The middle bone of a linkage finger swings 78° about its joint with the first bone and carries the fingertip. From that joint's axis, with x towards the wrist and y towards the back of the finger, the end joint lies at (-37, -1). Both joints are 3.95 mm journals that leave 3.3 mm between shoulder and washer. A link that drives this bone turns on a bush at (13, 3), whose knurled 4.02 mm spigot is 2.8 mm long; it pulls with up to 45 N. A return spring hooks to a pin at (-20, -7), with a knurled seat of 3.02 mm, and pulls with up to 8.4 N. Bush and pin must hold by their knurls alone. Air runs from damp to 50 °C, and twelve bones are needed a year.

All four interfaces are parallel holes, so a flat plate does the job: 3 mm aluminium 5052, laser-cut with pilot holes, anodised black, then reamed. In that order the oxide neither narrows the finished holes nor keeps the knurls from biting into the metal. The thickness fits the 3.3 mm journals with 0.3 mm of end play and takes the full 2.8 mm spigot.

Strength does not decide it. Even on a section only 8 mm wide, the link's 45 N at 13 mm gives 45 × 13 / (3 × 8²/6) = 18 MPa.

The two joint holes are reamed to 4 mm, which leaves 0.05 mm to run. The link bush is pressed into a third 4 mm hole and the spring pin into a 3 mm one, each with a 0.3 mm lead-in on the side where its piece enters.

Rounds of 7 mm radius surround the joints and one of 4 mm the link's lug. The underside bulges in a 75 mm arc, which leaves 1.6 mm of metal below the spring pin's hole. The back is slightly hollow.

CAD program (build123d, mm):

```python
"""Middle."""

import math
from types import SimpleNamespace
from build123d import *

PLATE = 3
LEAD_IN = 0.3
PIVOT_D = 4
PIVOT = Vector(0, 0)
FINGER = SimpleNamespace(
    anchor=Vector(-9, -21), pip=Vector(-44, 7), root=Vector(-44, -2), dip=Vector(-37, -1), lug=Vector(6, 6), tip=Vector(-26, -5),
    rod=Vector(6, 10), stop=Vector(-9, -5), tail=Vector(13, 3), swing=(0, 42))
THUMB = SimpleNamespace(
    anchor=Vector(-11, 25), pip=Vector(-33, -7), tail=Vector(11, -8), dip=Vector(-20, -19), lug=Vector(1, 12), tip=Vector(-3, -16),
    rod=Vector(-9, -8), root=Vector(-29, -16), stop=Vector(7, -9), swing=(-12, 0))
JOINT_R = 7
LUG_R = 4
MIDDLE_BACK, MIDDLE_BELLY = -200, 75
PIN_D = 3
SPRING_MOVING = Vector(-20, -7)
MIDDLE_BORES, THUMB_MIDDLE_BORES = [[(PIVOT, PIVOT_D, PLATE), (digit.dip, PIVOT_D, PLATE), (digit.tail, PIVOT_D, 0)]
                                    for digit in (FINGER, THUMB)]
MIDDLE_BORES.append((SPRING_MOVING, PIN_D, 0))
Z = Vector(0, 0, 1)
FLIP = Rot(180, 0, 0)


def turned(point, angle):
    return Vector(point).rotate(Axis.Z, angle)


def round_at(centre, r):
    return (centre.X, centre.Y, r)


def span(first, second, bow):
    """The outward normals at both ends of a line, or an arc of radius bow, that touches two rounds."""
    (a, ra), (b, rb) = [(Vector(x, y), r) for x, y, r in (first, second)]
    way, apart = (b - a).normalized(), (b - a).length
    if not bow:
        return [turned(way, -math.degrees(math.acos((ra - rb) / apart)))] * 2
    cosine = ((bow - rb) ** 2 - (bow - ra) ** 2 - apart ** 2) / (2 * (bow - ra) * apart)
    out = turned(way, -math.degrees(math.acos(cosine)))
    return [out, (b - a + out * (bow - ra)) / (bow - rb)]


def tangent_outline(*items):
    """Runs anticlockwise past rounds (x, y, r), straight from one to the next, or in an arc where a radius stands between them."""
    rounds = [(item, 0 if isinstance(after, tuple) else after) for item, after in zip(items, items[1:] + items[:1])
              if isinstance(item, tuple)]
    spans = []
    for (first, bow), (second, _) in zip(rounds, rounds[1:] + rounds[:1]):
        leave, meet = span(first, second, bow)
        spans.append((Vector(first[:2]) + leave * first[2], Vector(second[:2]) + meet * second[2], bow, turned(meet, 90), second[2]))
    with BuildSketch() as outline:
        with BuildLine():
            for (start, end, bow, tangent, radius), (onward, *_) in zip(spans, spans[1:] + spans[:1]):
                if bow:
                    RadiusArc(start, end, -bow)
                else:
                    Line(start, end)
                if radius:
                    TangentArc(end, onward, tangent=tangent)
        make_face()
    return outline.sketch


def reamed_holes(bores, lead_in=LEAD_IN):
    """Cuts reamed holes through the plate that is being built."""
    for at, d, side in bores:
        with Locations(Pos(at + Z * side) if side else Pos(at) * FLIP):
            CounterSinkHole(d / 2, d / 2 + lead_in, PLATE, counter_sink_angle=90)


outline = tangent_outline(round_at(PIVOT, JOINT_R), MIDDLE_BACK, round_at(FINGER.dip, JOINT_R), MIDDLE_BELLY, round_at(PIVOT, JOINT_R),
                          round_at(FINGER.tail, LUG_R))
with BuildPart() as middle:
    extrude(outline, PLATE, dir=Z)
    reamed_holes(MIDDLE_BORES)

result = middle.part
```
